We need the right-hand carrier of a server drive tray, 200,000 a year. It also closes the tray's front above and behind the bezel.

Datum: x from centre, y back from the tray face, z from mid-height, in mm. The drive's flank is at x = 50.8, its end at y = 167.6 and the bay wall at x = 53. Undercut flat-head 6-32 screws enter at y = 37.5 and 139.1, z = -6.45; M3 at y = 77 and 153.6, z = -9.8.

A vertical 2.4 pivot pin, with a 1.9 lower end, stands at x = 47, y = 8.5. It needs support at z = ±12.5 and can push rearward with 340 N. Two lever claws, z = ±6.2 to ±8.4, sweep through the side between y = 9.1 and 15.5.

Sixteen earthing fingers, 5 wide at 10.9 pitch from x = -39.1, rise above and below at y = 11.5 to 18.2. The mating left rail has its inner face at x = -51 up to z = -1.9 and, stepped out, at x = -52.1 from z = 0.5. A light pipe 1.1 thick lies against the upper face at z = 0.7 to 6.3; it is threaded in from the front, 1.4 further inboard. Six 1.5 stakes on the bezel pass through behind it at x = -39.1, z = ±3.6, and at x = -21.2 and 41, z = ±7. A welding jig's pin enters the left rail's 1.8 hole from above at x = -47.5, y = 13. Pass 500 mm² of air through holes no more than 5 across.

Only 2.2 mm lies between drive and bay, and the piece must conduct, so I fold it from 0.8 mm galvanised DX51D in a progressive die.

The rail, top bridge, lower pivot ear and cross web are one blank. The pin's 340 N splits to 170 N per ear; on the lower one that is 170 / (1.9 x 0.8) = 112 MPa in bearing. The web folds down at y = 17.4 to 18.2 and ties the ears' side across to the left rail, where a 3 mm tenon locates it.

Forty-two hexagons, 4.3 across flats, open 672 mm² and measure 4.97 across corners. Notches 5.8 wide clear the fingers. Two windows, 9.1 x 3.0, pass the claws.

Screw holes are countersunk, since full heads would not fit beside the bay. Three lower lips flare 25° to x = 52.6 and take up side play. Relief cuts beside them keep the folds from tearing.

The part in CadQuery (millimetres):

```python
"""Right rail."""

from math import cos, radians, sin, tan
import cadquery as cq

REAR, DRIVE_Z = 167.6, -12.8  # a drive 26.1 high ends level with the top bridge
BIG_W, BIG_HOLE_H, BIG_HOLES = 101.6, 6.35, [REAR - 28.5 - 101.6, REAR - 28.5]
SMALL_HOLE_H = 3
SMALL_HOLES = [REAR - 90.6, REAR - 14]
BIG_SEAT, SMALL_SEAT = (4.6, 5.4, 82), (3.8, 4.7, 90)
SHEET, BEND_R = 0.8, 0.8
INNER = BIG_W / 2 + 0.2
OUTER, WALL_X = INNER + SHEET, INNER + SHEET / 2
HALF = 13.3
BRIDGE_Z, BEND_Z = HALF - SHEET / 2, HALF - SHEET - BEND_R
BOX_FRONT, BOX_REAR, RAIL_START, RAIL_TOP = 8.5, 18.2, 20.3, 6.5
BRIDGE_Y = BOX_FRONT + 0.2  # the bezel seats on the web, just clear of this edge
WEB_X, WEB_Y, WING_Z = (-45, 48.6), BOX_REAR - SHEET, 10.8
TENON_Z, TENON_W, PIPE_GATE = -6.5, 3, (-49.4, 0.2, 7)
SEAM_X = 43
WELD_GAP = 0.15
JIG_WINDOW = (-48.2, 13)
JIG_SIZE = (3.6, 2.2)
SLIT, SLIT_SIZE = (-32.6, 13.5), (4, 1)
LIPS, LIP_Z, RELIEF, RIGHT_BOTTOM = [(28, 72), (82, 148.5), (158.5, REAR)], -11.1, 1, -13
LIP_ANGLE, LIP_LEG = 25, 2  # a square lip would be too short to fold
PAD_Y, PAD_SIZE, PAD_H = 14, (5, 6), 0.3
PROUD = 1
MID = HALF + PROUD
FINGER_X, FINGER_PITCH, FINGER_COUNT = -39.1, 10.9, 8
FINGERS = [FINGER_X + FINGER_PITCH * i for i in range(FINGER_COUNT)]
NOTCH_W = 5.8
NOTCH_Y = 11
LEG_Z = BEND_Z - 2 * SHEET - 0.05
VENT_FLATS, VENT_PITCH, VENT_X, VENT_COUNT = 4.3, 5.2, 11, 11  # hexagons, under 5 across their corners
PIPE_T = 1.1
POSTS, POST_W = (-43, -21.2, 41), 1.6
CHANNEL = 2.7
STAKE_HOLE = 1.75
STAKES = [(x, side * z) for side in (1, -1) for x, z in ((FINGERS[0], CHANNEL + POST_W / 2 + 0.1), (POSTS[1], 7), (POSTS[2], 7))]
PIVOT_X = 47
PIVOT_Y = 8.5
EAR_X = 43.3
EAR_Y = 5.6
BORE = 2.5
PIN_SEAT = (BORE, 3.3, 90)
TAIL_D = 1.9
CLAW_Z = (6.2, 8.4)
CLAW_WINDOW = (8.9, 18)


def across(y):
    """The plane at depth y, with the tray's x and z as its axes; its normal points to the front."""
    return cq.Workplane("XZ", origin=(0, y, 0))


def along(x):
    """The plane at x, with the tray's y and z as its axes; its normal points to the right."""
    return cq.Workplane("YZ", origin=(x, 0, 0))


def level(z):
    """The plane at height z, with the tray's x and y as its axes."""
    return cq.Workplane("XY", origin=(0, 0, z))


def outline(sketch, *corners):
    """Draw a closed wire with corners (u, v) or (u, v, radius)."""
    points, ends = [cq.Vector(*c[:2]) for c in corners], []
    for i, (point, corner) in enumerate(zip(points, corners)):
        back, on = (points[i - 1] - point).normalized(), (points[(i + 1) % len(points)] - point).normalized()
        reach = sum(corner[2:]) / tan(back.getAngle(on) / 2)
        ends.append((point + back * reach, point + on * reach, reach))
    sketch = sketch.moveTo(ends[0][1].x, ends[0][1].y)
    for start, end, reach in ends[1:] + ends[:1]:
        sketch = sketch.lineTo(start.x, start.y)
        if reach:
            sketch = sketch.tangentArcPoint((end.x, end.y), relative=False)
    return sketch.close()


def folded(sketch, length, points):
    """Sheet bent along the middle line through points."""
    line = [cq.Vector(*p) for p in points]
    lefts = [cq.Vector(0, 0, 1).cross(b - a).normalized() for a, b in zip(line, line[1:])]
    skins = {1: [], -1: []}
    for point, before, after in zip(line, lefts[:1] + lefts, lefts + lefts[-1:]):
        turn = before.cross(after).z
        for side, skin in skins.items():
            corner = point + (before + after) * (side * SHEET / 2 / (1 + before.dot(after)))
            radius = BEND_R + SHEET * (side * turn < 0) if abs(turn) > 1e-6 else 0
            skin.append((corner.x, corner.y, radius))
    return outline(sketch, *skins[1], *reversed(skins[-1])).extrude(length)


def around(middle, size):
    return middle - size / 2, middle + size / 2


def finger_notches(sketch):
    """Room for the fingers in a bridge, open to the rear."""
    for x in FINGERS:
        x0, x1 = around(x, NOTCH_W)
        sketch = outline(sketch, (x0, NOTCH_Y, 0.4), (x1, NOTCH_Y, 0.4), (x1, BOX_REAR + 1), (x0, BOX_REAR + 1))
    return sketch


def vents(sketch):
    """A honeycomb of four rows."""
    places = []
    for row in range(4):
        count = VENT_COUNT - row % 2
        for i in range(count):
            x, z = VENT_X + (i - (count - 1) / 2) * VENT_PITCH, (row - 1.5) * VENT_PITCH * cos(radians(30))
            places.append(cq.Location((x, z, 0), (0, 0, 1), 30))
    return sketch.pushPoints(places).polygon(6, VENT_FLATS / cos(radians(30)))


def web_holes(sketch, radius):
    """Air holes, stake holes and the fingers' slots, through the web."""
    sketch = vents(sketch).pushPoints(STAKES).circle(STAKE_HOLE / 2)
    for x0, x1 in (around(x, NOTCH_W) for x in FINGERS):
        for side in (1, -1):
            sketch = outline(sketch, (x0, side * LEG_Z, radius), (x1, side * LEG_Z, radius), (x1, side * MID), (x0, side * MID))
    return sketch


fold_y, web_mid = WEB_Y - BEND_R, WEB_Y + SHEET / 2
(gate_x, gate_bottom, gate_top), tenon = PIPE_GATE, around(TENON_Z, TENON_W)
lip_z = LIP_Z + 1.3
lip_tip = (WALL_X + LIP_LEG * sin(radians(LIP_ANGLE)), LIP_Z - LIP_LEG * cos(radians(LIP_ANGLE)))

# Top bridge, side wall and the lower ear for the pivot
rail = folded(across(BOX_REAR), BOX_REAR - EAR_Y, [(-OUTER, BRIDGE_Z), (WALL_X, BRIDGE_Z), (WALL_X, -BRIDGE_Z), (SEAM_X, -BRIDGE_Z)])
rail = rail.intersect(
    outline(level(-MID), (-OUTER, BRIDGE_Y), (EAR_X, BRIDGE_Y, 0.8), (EAR_X + BRIDGE_Y - EAR_Y, EAR_Y, 1.5), (OUTER, EAR_Y), (OUTER, BOX_REAR),
            (WEB_X[1] + RELIEF, BOX_REAR), (WEB_X[1] + RELIEF, fold_y, 0.4), (WEB_X[0] - RELIEF, fold_y, 0.4), (WEB_X[0] - RELIEF, BOX_REAR, 0.4),
            (-OUTER, BOX_REAR, 1)).extrude(2 * MID)
)
rail = rail.cut(finger_notches(level(-MID)).extrude(2 * MID))
for place, size in ((JIG_WINDOW, JIG_SIZE), (SLIT, SLIT_SIZE)):
    rail = rail.cut(level(-MID).pushPoints([place]).rect(*size).extrude(2 * MID).edges("|Z").fillet(0.4))
rail = rail.cut(level(-MID).pushPoints([(PIVOT_X, PIVOT_Y)]).circle(TAIL_D / 2 + 0.05).extrude(2 * MID))
rail = rail.copyWorkplane(level(HALF)).pushPoints([(PIVOT_X, PIVOT_Y)]).cskHole(*PIN_SEAT, depth=SHEET)

# Web, folded down from the bridge's teeth; it carries the push on the lever across to the rails
rail = rail.union(folded(along(WEB_X[0]), WEB_X[1] - WEB_X[0], [(fold_y - 0.5, BRIDGE_Z), (web_mid, BRIDGE_Z), (web_mid, SHEET - HALF)]))

# Its wings close the channel to both side walls; the left one has a gate for the light pipe and a tenon that sets the left rail
rail = rail.union(
    outline(across(BOX_REAR), (WEB_X[1], SHEET - HALF), (WEB_X[1], -WING_Z, 0.4), (INNER - WELD_GAP, -WING_Z, 0.4), (INNER - WELD_GAP, WING_Z, 0.4),
            (-INNER - PIPE_T, WING_Z, 0.8), (-INNER - PIPE_T, gate_top, 0.4), (gate_x, gate_top, 0.4), (gate_x, gate_bottom, 0.4), (-INNER, gate_bottom, 0.4),
            (-INNER, tenon[1]), (-OUTER, tenon[1], 0.4), (-OUTER, tenon[0], 0.4), (-INNER, tenon[0]), (-INNER, SHEET - HALF, 1.2)).extrude(SHEET)
)
rail = rail.cut(web_holes(across(BOX_REAR), 0.4).extrude(BOX_REAR - fold_y + 0.5))

# Rail with its forked tip; the bottom edge is relieved beside each guide lip
shoulder = BEND_Z - 0.5
bottom = [(fold_y, -BEND_Z), (BOX_REAR, -BEND_Z), (BOX_REAR, -shoulder, 0.4), (BOX_REAR + RELIEF, -shoulder, 0.4), (BOX_REAR + RELIEF, RIGHT_BOTTOM, 0.4)]
for y0, y1 in LIPS:
    bottom += [(y0 - RELIEF, RIGHT_BOTTOM, 0.4), (y0 - RELIEF, lip_z, 0.4)]
    bottom += [(y1 + RELIEF, lip_z, 0.4), (y1 + RELIEF, RIGHT_BOTTOM, 0.4)] if y1 < REAR else [(REAR, lip_z)]
rail = rail.union(
    outline(along(INNER), *bottom, (REAR, -8.7, 1), (164, -6.5, 1), (164, 0, 1), (REAR, 1, 1), (REAR, 4.5, 1), (150, RAIL_TOP, 5),
            (RAIL_START, RAIL_TOP, 2), (RAIL_START, shoulder, 1), (BOX_REAR, shoulder, 0.4), (BOX_REAR, BEND_Z), (fold_y, BEND_Z)).extrude(SHEET)
)
for y0, y1 in LIPS:
    rail = rail.union(folded(across(y1), y1 - y0, [(WALL_X, lip_z), (WALL_X, LIP_Z), lip_tip]))

# Windows for the claws, and the pad between them
rail = rail.cut(
    along(INNER)
    .pushPoints([(sum(CLAW_WINDOW) / 2, side * sum(CLAW_Z) / 2) for side in (1, -1)])
    .rect(CLAW_WINDOW[1] - CLAW_WINDOW[0], CLAW_Z[1] - CLAW_Z[0] + 0.8)
    .extrude(SHEET)
    .edges("|X")
    .fillet(0.4)
)
pad = cq.Sketch().rect(PAD_SIZE[0] + 2 * PAD_H, PAD_SIZE[1] + 2 * PAD_H).vertices().fillet(1 + PAD_H)
rail = rail.union(along(OUTER).pushPoints([(PAD_Y, 0)]).placeSketch(pad).extrude(PAD_H, taper=45))
rail = rail.cut(along(INNER).pushPoints([(PAD_Y, 0)]).placeSketch(pad).extrude(PAD_H, taper=45))

# Side holes of SFF-8301 and SFF-8201
for ys, height, seat in ((BIG_HOLES, BIG_HOLE_H, BIG_SEAT), (SMALL_HOLES, SMALL_HOLE_H, SMALL_SEAT)):
    rail = rail.copyWorkplane(along(OUTER)).pushPoints([(y, DRIVE_Z + height) for y in ys]).cskHole(*seat, depth=SHEET)

result = rail
```
